A dispenser's waste tank is held by two captive screws, which are turned by fingers reaching in from above. Each screw needs a grip inside the tank; at two an instrument that makes 1000 a year. Distances run forward from the inner face of the tank's rear wall, along the screw.

- Screw: 4.7 mm thick, with a groove 4 mm in diameter and 3.2 mm wide, centred at 6.75 mm. An M3 set screw, 3 mm long, must hold the grip there without standing out.
- Tightened, the grip presses the plastic rear wall against the deck.
- The front wall's inner face is at 17 mm. The grip must allow 3.5 mm of unscrewing, then stop.
- Torque: 80 N mm by hand.
- The tank's rim is 15.5 mm above the screw's axis.
- It stands in waste water and ethanol.

This small sleeve is handle, clamp and stop at once. It is turned from 316 stainless steel, as it lies in liquid waste, and passivated.

Its length is what the walls leave: 17 - 3.5 = 13.5 mm. The rear end clamps the tank, and after 3.5 mm the front end meets the other wall, so the screw cannot be lost.

At 10 mm diameter, 80 N mm takes 80 / 5 = 16 N at the fingers. The same torque clamps with at most 80 / (0.2 x 3) = 133 N. Spread over the end face, 9 mm outside and 4.8 mm inside, that is about 3 MPa on the plastic.

The 4.8 mm bore slides over the screw. The wall around it is 2.6 mm, and 2.3 mm under the knurl, which leaves 2.3 / 0.5 = 4.6 full turns of M3 for the set screw in mid-length. Seated in the groove, that screw ends flush with the knurl's crests. Both outer edges are chamfered by 0.5 mm for the fingers.

The outside has a straight knurl. On smooth wet steel, with friction of about 0.2, finger and thumb must pinch with 16 / (2 x 0.2) = 40 N, too much for many hands. The knurl lets the skin key in; if that counts as friction of 0.5, 16 / (2 x 0.5) = 16 N will do. It has 39 grooves at 0.8 mm pitch, 0.3 mm deep, and measures 10 mm in diameter over its crests, which stay 0.2 mm wide so that they don't cut the fingers. The grooves run out in the chamfers and leave the end faces whole.

The model, in build123d:

```python
"""Tank spacer, with its straight knurl.

z runs forward along the screw. The origin is at mid-length, 6.75 mm forward
of the rear wall's inner face when the screw is tight.
"""

from build123d import *

TANK_DEEP = 32
TANK_BACK = 8
TANK_FRONT = 7
TANK_BORE = 4.8
TANK_RELEASE = 3.5
SPACER_D, SPACER_L = 10, TANK_DEEP - TANK_FRONT - TANK_BACK - TANK_RELEASE
KNURL_GROOVES, KNURL_DEEP = 39, 0.3  # 0.8 mm pitch
UP = (0, 0, 1)
RIGHT = (1, 0, 0)
BELOW = (Align.CENTER, Align.CENTER, Align.MAX)
CUT = Mode.SUBTRACT


def at(point, axis=UP, x=None):
    return Location(Plane(origin=point, z_dir=axis, x_dir=x))


def holes(places, d, depth):
    with Locations(*places):
        Cylinder(d / 2, depth, align=BELOW, mode=CUT)


with BuildPart() as spacer:
    Cylinder(SPACER_D / 2, SPACER_L)
    chamfer(spacer.edges().filter_by(GeomType.CIRCLE), 0.5)
    with PolarLocations(SPACER_D / 2, KNURL_GROOVES):  # 90 degree grooves, cut by the corners of square bars
        Box(KNURL_DEEP * 2 ** 0.5, KNURL_DEEP * 2 ** 0.5, SPACER_L, rotation=(0, 0, 45), mode=CUT)
    Hole(TANK_BORE / 2)
    holes([at((SPACER_D / 2, 0, 0), RIGHT)], 3, SPACER_D / 2)

result = spacer.part
```
